A folding propeller blade swings on an upright pivot, about 140° each way. The pivot part is wanted: 12,000 a year. Heights are from the hub's upper face.

- Hub, aluminium: a 10.0 mm hole, 4.5 mm deep, with an M5 thread below it.
- Blade root, glass-filled nylon: 8 mm thick, 10.0 mm bore, its middle 5.1 mm up. It must always turn freely.
- Under the blade: a wave spring 1.2 mm high, on a ledge 0.9 mm below the hub's upper face, then a 0.3 mm shim and a 0.5 mm PTFE washer. Over the blade: another such PTFE washer. Shim and PTFE washers have 10.2 mm bores.
- Plate above, aluminium: 3 mm thick, a reamed 7.0 mm hole, its underside to be held 9.6 mm up.
- On the plate: an aluminium tie bar, 3 mm thick with a 5.5 mm hole, and an M5 washer, which carry the bolt's force across the plate's wider hole.
- An M5 bolt comes down through the plate into the hub and clamps the stack. None of its force may reach the blade.
- At 4,000 rpm the blade pulls outward with 2.0 kN; hub and plate must share it.
- Rain and spray. The blade is changed at a depot.

The clamping force has to pass by the blade, so the bush is a stepped sleeve with a shoulder for the plate. Being round, with close diameters, it is turned, drilled and parted from bar. 303 stainless cuts freely and needs no coating.

From below, the steps are:

- 10.03 mm over 4.5 mm, pressed into the hub;
- 9.9 mm through the blade, 0.1 mm loose, so it turns;
- a shoulder 14.1 mm from the foot, which holds the plate 9.6 mm above the hub;
- a 6.96 mm spigot in the plate's 7.0 mm hole.

The spigot ends 0.2 mm below the plate's top, so the bolt presses on the plate and not on the bush. The bore is 5.1 mm for the M5 bolt.

Held at both ends, the bush passes about 1.1 kN to the plate. The spigot's section is 17.6 mm²: 1,100 / 17.6 = 63 MPa. On the nylon the pressure is 2,000 / (10 × 8) = 25 MPa.

The model, in OpenSCAD:

```openscad
// Blade bush, standing on its foot: z = 0 is 4.5 below the hub's upper face.
//
// BELL_TOP and the names that end in _Z are heights from a level 51 below that face.

$fn = 96;

BELL_TOP = 37;
HUB_H = 14;
BUSH_D = 10;
BUSH_SEAT = 4.5;
BUSH_SPIGOT = 7;
STEP_H = 0.9;
WAVE_H = 1.2;
SHIM_T = 0.3;
ROOT_T = 8;
WASHER_T = 0.5;
TOP_PLATE_T = 3;
SHIM_Z = BELL_TOP + HUB_H - STEP_H + WAVE_H;
BLADE_Z = SHIM_Z + SHIM_T + WASHER_T + ROOT_T / 2;
TOP_PLATE_Z = BLADE_Z + ROOT_T / 2 + WASHER_T;

BUSH_Z = BELL_TOP + HUB_H - BUSH_SEAT;
BUSH_BORE = 5.1;
BUSH_SHOULDER = TOP_PLATE_Z - BUSH_Z;  // the bolt draws the top plate down on it, and never on the blade
BUSH_L = BUSH_SHOULDER + TOP_PLATE_T - 0.2;
SEAT_FIT = BUSH_D / 2 + 0.015;
RUNNING_FIT = BUSH_D / 2 - 0.05;
SPIGOT_FIT = BUSH_SPIGOT / 2 - 0.02;

BUSH_OUTSIDE = [
    [SPIGOT_FIT - 0.3, BUSH_L],
    [SPIGOT_FIT, BUSH_L - 0.3],
    [SPIGOT_FIT, BUSH_SHOULDER],
    [RUNNING_FIT, BUSH_SHOULDER],
    [RUNNING_FIT, BUSH_SEAT],
    [SEAT_FIT, BUSH_SEAT - 0.3],
    [SEAT_FIT, 0.3]
];
profile = concat(
    [[BUSH_BORE / 2, BUSH_L]],
    BUSH_OUTSIDE,
    [[SEAT_FIT - 0.3, 0], [BUSH_BORE / 2, 0]]
);

rotate_extrude()
    polygon(profile);
```
